This piece closes the upper end of a long air cylinder that lifts a robot arm, and lets the air in.

Datum: the barrel's end face on its axis; z up.
- Barrel: 32 mm outside, 25 mm bore. The mouth is opened to 26 mm for 14 mm, then a 2 mm cone leads down to the bore.
- Two 5.5 mm holes through the barrel's wall, at ±y, 10 mm below its end.
- At the top of its stroke the piston stops 26 mm below the barrel's end.
- Air at 0.5 MPa, up to 0.7, dry. One G1/8 speed controller, facing +x.
- The seal must slide in without being cut, and the cap must come off to change the piston seals.
- Nothing may stand out beyond the barrel's diameter except the controller and screw heads.
- One per machine, 600 a year.

All but a port and a few holes is round, so the cap is turned from 6061-T6 bar.

A spigot 24 mm long enters the barrel and ends 2 mm short of the piston. Its lower part, 24.8 mm across, carries an O-ring 21.5 × 2 in a 2.7 mm groove, squeezed by about 17%. The upper part is 25.9 mm and centres the cap in the opened mouth. The O-ring thus passes the screw holes without pressure and is squeezed only in the cone below them.

Two M5 screws enter radially, 10 mm below the barrel's end. At 0.7 MPa the air pushes with 491 mm² × 0.7 = 344 N, or 172 N a screw, so two are plenty.

The head has the barrel's 32 mm and is 40 mm high. A 16 mm spot face seats the speed controller, and a 5 mm hole off the axis takes the air down to the piston.

The part in OpenSCAD (millimetres):

```openscad
// Top cap. The origin is on the axis at the spigot's lower end, 24 below the barrel's end face; z is up.

$fn = 96;
eps = 0.01;

SIDES = [-1, 1];
BARREL_D = 32;
BORE = 25;
CAP_HEAD = 40;
CAP_SPIGOT = 24;
CAP_PORT = 23;
BARREL_SCREW = 10;  // from each end of the barrel
BARREL_MOUTH = 26;
BARREL_MOUTH_L = 14;
PORT_FACE = 14.5;  // spot faces of the cylinder ports, from its axis
M5 = [5, 0.8];  // diameter, pitch
G18 = [9.73, 0.907];

// A flat-bottomed hole from the origin down along -z.
module drill(d, depth) {
    translate([0, 0, -depth]) cylinder(d = d, h = depth + eps);
}

// A blind thread at its major diameter, with the core drilled two pitches deeper.
module tap(size, depth) {
    d = size[0];
    pitch = size[1];
    drill(d, depth);
    drill(round((d - pitch) * 10) / 10, depth + 2 * pitch);
}

SEAL_R = 10.85;  // groove for a static O-ring 21.5 x 2 in the 25 bore
SEAL_W = 2.7;
CAP_SEAL = 5;

head = BARREL_D / 2;
r = BORE / 2 - 0.1;
top = CAP_SPIGOT + CAP_HEAD;
neck = BARREL_MOUTH / 2 - 0.05;
step = CAP_SPIGOT - BARREL_MOUTH_L + 0.5;

module body() {
    rotate_extrude()
        polygon([
            [0, 0],
            [r - 0.6, 0],
            [r, 1],
            [r, CAP_SEAL - SEAL_W / 2],
            [SEAL_R, CAP_SEAL - SEAL_W / 2],
            [SEAL_R, CAP_SEAL + SEAL_W / 2],
            [r, CAP_SEAL + SEAL_W / 2],
            [r, step - 1.5],
            [neck, step],
            [neck, CAP_SPIGOT],
            [head - 0.4, CAP_SPIGOT],
            [head, CAP_SPIGOT + 0.4],
            [head, top - 1],
            [head - 1, top],
            [0, top]
        ]);
}

difference() {
    body();

    // port with its spot face
    translate([head, 0, CAP_SPIGOT + CAP_PORT]) rotate([0, 90, 0])
        drill(16, head - PORT_FACE);
    translate([PORT_FACE, 0, CAP_SPIGOT + CAP_PORT]) rotate([0, 90, 0])
        tap(G18, 9);

    // passage from the spigot's end to the port
    translate([6, 0, -eps])
        cylinder(d = 5, h = CAP_SPIGOT + CAP_PORT + eps);

    // barrel screws
    for (s = SIDES)
        translate([0, s * neck, CAP_SPIGOT - BARREL_SCREW]) rotate([-90 * s, 0, 0])
            tap(M5, 8.5);
}
```
